In the rotary oil actuator at the base of a subsea arm, a fixed block parts the chamber into two. The block needs a seal against everything round it.

From the shaft's axis and the chamber's middle plane:

- The block spans radius 26.2 to 44.9 mm and ±19.4 mm along the axis.
- A groove 3 mm wide and 2 mm deep runs all round it. The groove's floor is a rectangle of 14.7 x 34.8 mm with sharp corners.
- Outside lie a fixed 90 mm bore and fixed walls at ±19.5 mm.
- Inside, a polished 52 mm hub turns through up to 270° at 45°/s.
- Sealing rings in the walls end at radius 26 mm, beneath the hub's faces; the seal must touch them.
- Oil acts at 210 bar from either side, 240 bar at most.
- The seal is fitted before the block goes into the chamber. Ten are needed a year.

Any joint or open end would be a leak at 210 bar, so the seal is a closed rectangular loop. It has to pass over a block of 18.7 x 38.8 mm and settle on a floor of 14.7 x 34.8 mm. That means a stretch of about 115 / 99, or 16%, which polyurethane takes. At 93 Shore A it is also firm enough for the small gaps. It is milled from sheet, as ten a year don't pay for a mould. The cutter leaves the window's corners round, so a knife squares them.

The loop's window equals the groove's floor. Outside it measures 39.8 mm along the axis and runs from radius 25.6 to 45.4 mm. Every side is squeezed by 0.4 mm. The hub's side is 2.6 mm high and the others 2.5 mm, because the gap at the hub is 0.2 mm instead of 0.1.

All four sides narrow at 30° to a 0.9 mm crown, which keeps the rubbing line on the hub thin. The inner corners are sharp and, before fitting, reach 0.4 mm inside the hub's rim, so they press on hub, ring and wall together.

CAD program (OpenSCAD, mm):

```openscad
// Large stator seal.

$fn = 96;

bore = 90;
hub = 52;
width = 39;
vane_gap = 0.1;
seal_depth = 2;
// squeezed by a sixth, the seal fills 83% of its groove
seal_width = 2.6;
seal_crown = 0.9;
seal_slope = 30;
seal_proud = 0.5;

// stator faces
inner = hub / 2 + 2 * vane_gap;
outer = bore / 2 - vane_gap;
half = width / 2 - vane_gap;

// A seal's section from a to b, which narrows to its crown at both ends.
module crowned(a, b) {
    slope = (seal_width - seal_crown) / 2 / tan(seal_slope);
    polygon([
        [a, -seal_crown / 2],
        [a + slope, -seal_width / 2],
        [b - slope, -seal_width / 2],
        [b, -seal_crown / 2],
        [b, seal_crown / 2],
        [b - slope, seal_width / 2],
        [a + slope, seal_width / 2],
        [a, seal_crown / 2]
    ]);
}

module seal() {
    difference() {
        intersection() {
            rotate([90, 0, 90])
                linear_extrude(height = bore)
                    crowned(-half - seal_proud, half + seal_proud);
            rotate([90, 0, 0])
                linear_extrude(height = 2 * width, center = true)
                    crowned(inner - vane_gap - seal_proud, outer + seal_proud);
        }
        translate([inner + seal_depth, seal_depth - half, -seal_width])
            cube([outer - inner - 2 * seal_depth, 2 * (half - seal_depth), 2 * seal_width]);
    }
}

seal();
```
